- The live core of a welding torch's front end: takes current, gas and wire from the neck and holds the contact tip.
- Datum: the neck tube's end; forward is positive.
- Neck: copper tube, 14 outside, 8 inside, entering from behind. Its 16.5 mm insulating sleeve stops at −12.
- Ceramic insulator: slides over 16.5 mm up to a shoulder at +3, then an M12 × 1 thread to +23.
- Contact tip: M6, 7 mm of thread, seated at +38.
- A wire liner, 4 mm, runs through to the tip.
- Gas, 15 l/min, must leave between +23 and +38, into a nozzle bored 15, and 13.5 from +31 on.
- 300 A at 60% duty, next to the arc.
- 300 a year.

Everything here is concentric, so it is one turned piece. Brass C360 threads cleanly, brazes to the copper neck and carries the current.

The neck goes 12 mm into a 14.1 mm socket, which gives the braze a long seam. Outside, the holder keeps the sleeve's 16.5 mm, so the ceramic slides over both. A relief groove lets its thread close onto the shoulder.

A 7.5 mm way leads gas round the liner and stops just short of the tip's thread. Two 2.5 mm cross holes at +26 let the gas out sideways. It passes them at about 25 m/s and slows to 4 m/s or less in the space round the 10 mm nose.

Those holes are also the weakest place for current: 28 mm² is left, so the equivalent 232 A makes 8 A/mm². That holds for only 2.5 mm of length. Heating there is to be tested.

The part in OpenSCAD (millimetres):

```openscad
// Nozzle holder. z points forward, and the neck tube's end, the brief's datum, is at z = 34.

$fn = 96;
eps = 0.01;

TAP_DRILL = 5;  // M6
NECK_D = 14;
NECK_SLEEVE = 16.5;
NECK_TAIL = 34;
FINE = 1;
HOLDER_THREAD = [12, 39, 57];  // diameter, from z, to z
HOLDER_BACK = 22;
HOLDER_NOSE = [10, 72];  // diameter, z
HOLDER_RELIEF = [HOLDER_THREAD[0] - 1.5 * FINE, 37, HOLDER_THREAD[1]];  // diameter, from z, to z
BACK_CHAMFER = 0.3;
NOSE_CHAMFER = 0.5;
HOLDER_WAY = [7.5, 28.5];  // diameter, depth; for the liner and the gas round it
HOLDER_TAP = [6, 9];  // diameter, depth
GAS_HOLE_D = 2.5;
GAS_HOLE_Z = 60;

// Half section of (diameter, z)
HOLDER = [
    [NECK_D + 0.1, HOLDER_BACK + BACK_CHAMFER],
    [NECK_D + 0.1 + 2 * BACK_CHAMFER, HOLDER_BACK],
    [NECK_SLEEVE, HOLDER_BACK],
    [NECK_SLEEVE, HOLDER_RELIEF[1]],
    [HOLDER_RELIEF[0], HOLDER_RELIEF[1]],
    [HOLDER_RELIEF[0], HOLDER_RELIEF[2]],
    [HOLDER_THREAD[0], HOLDER_RELIEF[2]],
    [HOLDER_THREAD[0], HOLDER_THREAD[2] - 1],
    [HOLDER_NOSE[0], HOLDER_THREAD[2]],
    [HOLDER_NOSE[0], HOLDER_NOSE[1] - NOSE_CHAMFER],
    [HOLDER_NOSE[0] - 2 * NOSE_CHAMFER, HOLDER_NOSE[1]],
    [TAP_DRILL, HOLDER_NOSE[1]],
    [TAP_DRILL, NECK_TAIL],
    [NECK_D + 0.1, NECK_TAIL]
];

// Revolves a half section about z. Its corners are (diameter, z).
module spun(section) {
    rotate_extrude()
        polygon([for (p = section) [p[0] / 2, p[1]]]);
}

module way() {
    d = HOLDER_WAY[0];
    deep = HOLDER_WAY[1];
    point = 0.18 * d;  // 140 degree drill point
    translate([0, 0, NECK_TAIL])
        spun([[0, -eps], [d, -eps], [d, deep], [0, deep + point]]);
}

difference() {
    spun(HOLDER);

    way();

    translate([0, 0, HOLDER_NOSE[1] - HOLDER_TAP[1]])
        cylinder(d = HOLDER_TAP[0], h = HOLDER_TAP[1] + eps);

    // Gas holes, one on each side
    translate([0, 0, GAS_HOLE_Z])
        rotate([0, 90, 0])
            cylinder(d = GAS_HOLE_D, h = HOLDER_NOSE[0] + 2 * eps, center = true);
}
```
